The links of a pipe scanner's clamp are 2 mm aluminium plates that swing by hand, a few times for each weld. This part is the bearing at each side of a pivot.

1. The swinging plate has an 8.0 mm hole, which anodising narrows by up to 0.03 mm, and is put on from outside.
2. Behind it is a fixed face. The plate must run 0.75 mm clear of that face, with about 0.25 mm of side play left over. Spacers tie it to a like plate at the pivot's other side, which has the same bearing, facing the other way.
3. An M4 cap screw on the axis, with a 7 mm head, holds the bearing to the fixed part. Tightening it must not pinch the plate.
4. The plate must not come off over the bearing.
5. Side load: up to 900 N.
6. No one will oil it, and it sees rain, gel and dust.

Each scanner has twelve, so 720 are needed a year.

To let the screw be tight while the plate stays free, the bush itself must take the clamp load. Its journal is 3.0 mm long: 0.75 mm of gap, 2 mm of plate and 0.25 mm of play. One bush alone would let its plate slide 1 mm, but the flanges at both sides hold the tied pair to 0.25 mm either way. The screw presses the bush against the fixed face, and the plate turns on it untouched.

The journal is 7.92 mm across, a 0.08 mm running fit in the 8 mm hole, of which anodising leaves at least 0.05 mm. At 900 N the pressure is 900 / (7.92 × 2) = 57 MPa, which phosphor bronze takes at slow hand swings if it is greased. It does not lubricate itself and no one will oil it later, so journal and hole get water-resistant grease when the pivot is put together. Bronze also runs better on aluminium than a steel journal would. In rain, though, it corrodes aluminium wherever the anodising has worn through, and the grease must keep the water out. How long it does so in rain and dust is still to be tried.

A flange 10 mm across and 1 mm thick retains the plate and is wide enough for the 7 mm screw head. The fillet under the head can be 4.7 mm across, and on the sharp edge of a plain 4.1 mm bore it would keep the head from seating fully. A 0.4 mm chamfer at the flange therefore opens the bore to 4.9 mm there, which clears the fillet. The bore is 4.1 mm, close to the screw, so the pivot stays near its axis.

Journal, flange and bore are turned in one chucking, which keeps them concentric. A 0.2 mm chamfer helps the bush into the plate.

The part in build123d (millimetres):

```python
"""Pivot bush."""

from build123d import *

PIN_EDGE = 0.2
BORE_EDGE = 0.4  # clears the fillet under the screw's head
SLIP = 0.08  # a running fit, off the shaft; anodising takes up to 0.03 of it
PLATE_T, PLATE_GAP, SIDE_PLAY = 2, 0.75, 0.25
BUSH_HOLE, BUSH_FLANGE, BUSH_FLANGE_T, BUSH_BORE = 8, 10, 1, 4.1
PIVOT_BUSH_L = PLATE_GAP + PLATE_T + SIDE_PLAY
ON_BASE = (Align.CENTER, Align.CENTER, Align.MIN)
length = PIVOT_BUSH_L

with BuildPart() as piece:
    Cylinder((BUSH_HOLE - SLIP) / 2, length, align=ON_BASE)
    chamfer(piece.edges().sort_by(Axis.Z)[0], PIN_EDGE)
    with Locations((0, 0, length)):
        Cylinder(BUSH_FLANGE / 2, BUSH_FLANGE_T, align=ON_BASE)
    Hole(BUSH_BORE / 2)
    chamfer(piece.edges().group_by(Axis.Z)[-1].sort_by(SortBy.LENGTH)[0], BORE_EDGE)

result = piece.part
```
